A pipettor's tower pulls itself sideways along a fixed toothed belt. Design the piece that holds the belt's end above the base plate. One stands at each end, and one of the two must slide to tighten the belt.

Heights are from the base plate, y from mid-width. The belt is 6 mm wide, stands on edge with its middle at 33.5 mm, and has its smooth back toward the anchor. A clamp plate with two 3.4 mm holes, 5.5 mm above and below the belt's middle, presses it on.

The base plate is 10 mm thick and open from below. It has two 4.5 mm holes at y -147.5, 4 and 13 mm behind the belt's back, and matching slots at y +147.5 that allow 2 mm each way. The tower comes to y ±139. The deck's underside is at 45 mm.

At the motor's limit the belt pulls 47 N, on top of its set tension. Dry, indoors. 600 a year.

One plain block, 17 x 12 x 43 mm, does both ends, because it is symmetrical along the belt. It is milled from 6061-T6. The sliding is left to the slots in the base plate.

The front face backs the belt. Two M3 threads at 28 and 39 mm take the clamp's screws, and the top ends 2 mm under the deck.

Along the belt the block is 12 mm. With the sliding one moved fully in, its face is at 147.5 - 2 - 6 = 139.5 mm. The M4 screws' play in the 4.5 mm slots can take it 0.25 mm further, to 139.25 mm, which still clears the tower by 0.25 mm.

The pull acts high up, so it tries to tip the block: 47 x 33.5 / 6 = 262 N, shared by two M4 screws from below. Their threads are 12 mm deep. Bending at the foot is 47 x 33.5 / 408 = about 4 MPa. The set tension adds to both in proportion, and there is ample room for it.

The part in CadQuery (millimetres):

```python
"""Belt anchor. x runs back from the belt's back, y is from the block's own middle, z from the base plate."""

import cadquery as cq

BELT_Z = 33.5
THREAD = {3: 0.5, 4: 0.7, 5: 0.8}


def taps(seat, points, m, depth):
    """Blind threads, with the tap drill three pitches deeper."""
    seats = seat.pushPoints(points)
    thread = seats.circle(m / 2).extrude(depth)
    drill = seats.circle((m - THREAD[m]) / 2).extrude(depth + 3 * THREAD[m], combine=False)
    return thread.union(drill)


ANCHOR_TAPS = [(4, 0), (13, 0)]
CLAMP_BOLTS = [(0, -5.5), (0, 5.5)]

result = (
    cq.Workplane("XY")
    .box(17, 12, BELT_Z + 9.5, centered=(False, True, False))
    .cut(taps(cq.Workplane("XY"), ANCHOR_TAPS, 4, 12))
    .cut(taps(cq.Workplane("YZ", origin=(0, 0, BELT_Z)), CLAMP_BOLTS, 3, 7))
)
```
